One crank in a dolly's steering is driven by a servo. Yours is the free one opposite, which passes the motion from a cross link to a tie rod. It swings 27 degrees each way. Heights are from the top of its post, radii from its pivot.

- Pivot: an 8 mm shoulder screw, with 30 mm between post and head. Two polymer bushes, 8 x 10 x 7.5 mm with 1 mm flanges, run on it.
- Cross link, at radius 18 mm: its bush flange starts at 37 mm. Its screw has an 8 mm shoulder, 16 mm long, of which the link takes 7.7 mm, and then 11 mm of M6.
- Tie rod, at radius 36 mm on the same line: an M5 screw from below holds its ball, whose spacer rests at 28.9 mm.

With a wheel jammed, the link pushes with 1,110 N and the rod with 560 N. 100 a year, used in the dry.

Link and rod both pull above the pivot's bearing, so the crank wants to tilt. I give it a hub 27.8 mm long, which fills the 30 mm under the screw's head less two bush flanges and 0.1 mm of play at each end. The bushes sit at its ends, as far apart as they can. The hub is 17 mm across with a 10 mm bore, which leaves a 3.5 mm wall.

The arm is an 8 mm plate with its top at 28.9 mm, where the ball's spacer rests. A plain 5.1 mm hole takes the ball's screw.

At radius 18 mm a boss, 14 mm across and 8 mm high, lifts the link to its height. The screw's shoulder stands 8.3 mm deep in a reamed seat there, so the shoulder takes the bending and not the M6 thread below it.

It is milled from 7075-T6, for strength in the thin walls, and anodised.

The model, in CadQuery:

```python
"""Idler crank. Z is 0 on the underside of the arm, 20.9 mm above the top of the post."""

import cadquery as cq

PLAY = 0.1  # end float of a pivot, each side
PIN_D, BUSH_D, BUSH_L, BUSH_FLANGE = 8, 10, 7.5, 1
CRANK_T = 8
CRANK_BOSS = 8
CRANK_L = 36
LINK_L = 18
LINK_SCREW_L = 16
LINK_SEAT = LINK_SCREW_L - BUSH_L - 2 * PLAY  # the shoulder stands this deep in the crank
BALL_SCREW_HOLE = 5.1  # the inner ball's screw goes up through the crank
IDLER_SCREW_L = 50
POST_BORE = 20
IDLER_HUB = IDLER_SCREW_L - POST_BORE - 2 * (BUSH_FLANGE + PLAY)
LEAD = 0.4  # chamfer at the mouth of a reamed hole

# Arm
tip = CRANK_L + 7
arm = (
    cq.Workplane("XY")
    .polyline([(-13, -13), (10, -13), (tip, -6), (tip, 6), (10, 13), (-13, 13)])
    .close()
    .extrude(CRANK_T)
    .edges("|Z").edges(">>X[1]").fillet(10)
    .edges("|Z").edges(">X").fillet(5.5)
    .edges("|Z").edges("<X").fillet(12.5)
)

# Hub, with its reamed bore, and the hole for the ball's screw
crank = (
    arm.faces("<Z").workplane(origin=(0, 0, 0))
    .circle(17 / 2).extrude(IDLER_HUB - CRANK_T)
    .faces(">Z").workplane(origin=(0, 0, 0)).hole(BUSH_D)
    .faces(">Z").edges("%CIRCLE").edges(cq.selectors.RadiusNthSelector(0)).chamfer(LEAD)
    .faces(">Z").workplane(origin=(CRANK_L, 0, 0)).hole(BALL_SCREW_HOLE)
)

# The shoulder of the link's screw stands in the boss, so that its thread isn't bent.
result = (
    crank.faces(">Z").workplane(origin=(LINK_L, 0, 0))
    .circle(14 / 2).extrude(CRANK_BOSS)
    .faces(">Z").workplane(origin=(LINK_L, 0, 0)).cboreHole(6, PIN_D, LINK_SEAT)
    .faces(">Z").edges("%CIRCLE").edges(cq.selectors.RadiusNthSelector(0)).chamfer(LEAD)
)
```
